A small pallet stand rests on two upright tubes. The same joint is needed at both ends: tubes to cell plate, and tubes to the stand's top plate.

- Tubes: 30 mm ground outside diameter, 58 mm between axes, square to both plates.
- Plates: four M6 threads each, on a rectangle of 40 mm across by 106 mm along the line of the tubes, centred between them.
- Fitters must be able to shift and turn the tubes, then lock them with a hex key from the side, with the M6 screws in place.
- The stand's top lies 200 mm above the cell plate, carries about 3 kg, and takes a push of 50 N from any side.
- The tubes must not be scored.
- Handled with bare hands during set-up; 120 pieces a year.

A set screw would mark the tubes, so I use slit bores that close round them. The part is milled and bored from 6061, then cross-drilled and slit. Both bores are made in one setting, which keeps the tubes parallel.

Each bore guides its tube over the full 43 mm height and grips it over the 30 mm above the flange; the flange itself cannot close, as the M6 screws hold it to the plate on both sides of the slit. The side wall is 8 mm thick, and a 2 mm slit runs outward from each bore through a 20 mm wide lug. An M5 screw, clear in one half of the lug and threaded in the other, draws it shut. Each tube has its own screw, so one can be adjusted while the other holds.

The flange is 54 x 120 x 13 mm. The M5 screws lie 30 mm up, above the M6 heads, which end at 19 mm, so a key reaches them from the side. A push of 50 N at 200 mm is 10 N m; over the 40 mm screw spacing that is 250 N for a pair of M6. Tumbling takes off the sharp edges.

CAD program (build123d, mm):

```python
"""Twin clamp."""

from collections import namedtuple
from build123d import *

UP = (Align.CENTER, Align.CENTER, Align.MIN)
CUT, KEEP = Mode.SUBTRACT, Mode.INTERSECT
HERE, CENTRE = Location(), ((0, 0),)
FRONT = Rot(Y=90)
DOWN = Rot(X=180)
Thread = namedtuple("Thread", "pitch clearance head counterbore key")
METRIC = {  # ISO 261, ISO 273, ISO 4762
    2.5: Thread(0.45, 2.9, 4.5, 5, 2), 3: Thread(0.5, 3.4, 5.5, 6, 2.5), 4: Thread(0.7, 4.5, 7, 8, 3), 5: Thread(0.8, 5.5, 8.5, 9.5, 4),
    6: Thread(1, 6.6, 10, 11, 5), 8: Thread(1.25, 9, 13, 15, 6), 10: Thread(1.5, 12, 16, 18, 8)}
PILLAR_D = 30
CLAMP_H = 43
CLAMP_FLANGE = 13
SLIT = 2
LUG_W = 20
PINCH_Z = 30
TWIN_PITCH = 58
TWIN_SCREWS = (40, 106)


def grid(dx, dy, x=0, y=0):
    """The corners of a rectangle; two points if a side is 0."""
    return sorted({(x + i * dx / 2, y + j * dy / 2) for i in (-1, 1) for j in (-1, 1)})


def boss(d, z0, z1, at=HERE, points=CENTRE, mode=Mode.ADD):
    """Cylinders from z0 to z1 along the Z of a place."""
    with Locations(*[at * Pos(x, y, min(z0, z1)) for x, y in points]):
        Cylinder(d / 2, abs(z1 - z0), align=UP, mode=mode)


def bore(d, z0, z1, at=HERE, points=CENTRE):
    boss(d, z0, z1, at, points, CUT)


def seat(d, mouth, floor, at=HERE, points=CENTRE, lead=0.5):
    """A fitting bore with a lead-in chamfer at its mouth."""
    bore(d, mouth, floor, at, points)
    with Locations(*[at * Pos(x, y, mouth) * (DOWN if floor < mouth else HERE) for x, y in points]):
        Cone(d / 2 + lead, d / 2, lead, align=UP, mode=CUT)


def clearance(size, z0, z1, at=HERE, points=CENTRE):
    bore(METRIC[size].clearance, z0, z1, at, points)


def block(x0, x1, y0, y1, z0, z1, r=0, at=HERE, mode=Mode.ADD):
    """A box between those faces; r rounds its edges along Z."""
    with BuildSketch(Plane(at * Pos((x0 + x1) / 2, (y0 + y1) / 2, min(z0, z1)))) as outline:
        if r:
            RectangleRounded(abs(x1 - x0), abs(y1 - y0), r)
        else:
            Rectangle(abs(x1 - x0), abs(y1 - y0))
    extrude(outline.sketch, abs(z1 - z0), mode=mode)


def pocket(x0, x1, y0, y1, z0, z1, r=0, at=HERE):
    block(x0, x1, y0, y1, z0, z1, r, at, CUT)


def pinch(pillar_y, screw_y):
    """Slits a clamp from its bore outward, and drills for the screw that draws it shut."""
    across = Pos(0, screw_y, PINCH_Z) * FRONT
    seat(PILLAR_D, CLAMP_H, 0, Pos(Y=pillar_y))
    pocket(-SLIT / 2, SLIT / 2, pillar_y, 2 * screw_y, 0, CLAMP_H)
    clearance(5, 0, LUG_W / 2, across)
    bore(5, -LUG_W / 2, 0, across)


with BuildPart() as clamp:
    with BuildSketch() as body:
        SlotCenterToCenter(TWIN_PITCH, 46, rotation=90)
        Rectangle(46, 88, mode=KEEP)
        Rectangle(LUG_W, 120)
        fillet([v for v in body.vertices() if abs(abs(v.X) - LUG_W / 2) < 0.1 and abs(v.Y) < 50], 5.5)
    extrude(amount=CLAMP_H)
    block(-27, 27, -60, 60, 0, CLAMP_FLANGE, 3)
    clearance(6, 0, CLAMP_FLANGE, points=grid(*TWIN_SCREWS))
    for side in (-1, 1):
        pinch(side * TWIN_PITCH / 2, side * TWIN_SCREWS[1] / 2)

result = clamp.part
```
